- The upper, unfed radiator of a flat UHF RFID antenna, about 900 MHz, circular polarisation.
- Datum: the top of the fed patch below, a 150 mm square with two opposite corners clipped by 20 mm.
- It sits on a spacer, 10 mm high and 8 mm across, on the antenna's centre line, held by an M4 screw and nut.
- Ribs of the plastic cover begin 15 mm above the datum.
- It must lie flat and parallel to the fed patch, with its edges square to it.
- It carries nothing but itself, in a closed dry housing that tilts and turns.
- The first antenna will be trimmed on an analyser.
- Numbers: forty a year.

Half a wavelength at 900 MHz is 167 mm. A patch resonates when somewhat shorter, because the field spreads past its edges, and one smaller than the fed patch adds a second, higher resonance that widens the band. I start at 136 mm square; the final size comes from the analyser.

Two opposite corners are clipped by 20 mm, like the patch below, so that both turn the wave the same way.

The only hole is 4.5 mm in the centre, where the field is weakest and a metal screw does least harm. One fixing is enough for about 50 g, but it does not set the angle, and a quarter turn would put the clips on the wrong corners. So the patch is lined up by hand, its clipped corners over those of the fed patch and its four sides an even 7 mm inside, and held there while the nut is tightened. 5052 sheet 1 mm thick stays flat over that span, leaves 4 mm to the ribs, and is laser cut, so a changed size costs only a new file.

The part in CadQuery (millimetres):

```python
"""Upper patch. z = 0 is its underside, 10 mm above the top of the fed patch."""

import cadquery as cq

PATCH_T = 1
UPPER_PATCH = 136
PATCH_CLIP = 20
CLEAR = {2.5: 2.9, 3: 3.4, 4: 4.5, 5: 5.5, 6: 6.6, 8: 8.5}


def patch(side):
    """Two clipped corners make the wave circular. The first antenna is trimmed to its band on an analyser."""
    half, short = side / 2, side / 2 - PATCH_CLIP
    return (
        cq.Workplane("XY")
        .polyline([(half, -half), (half, short), (short, half), (-half, half), (-half, -short), (-short, -half)])
        .close()
        .extrude(PATCH_T)
        .edges("|Z")
        .fillet(1)
        .faces(">Z")
        .workplane(origin=(0, 0, PATCH_T))
        .hole(CLEAR[4])
    )


result = patch(UPPER_PATCH)
```
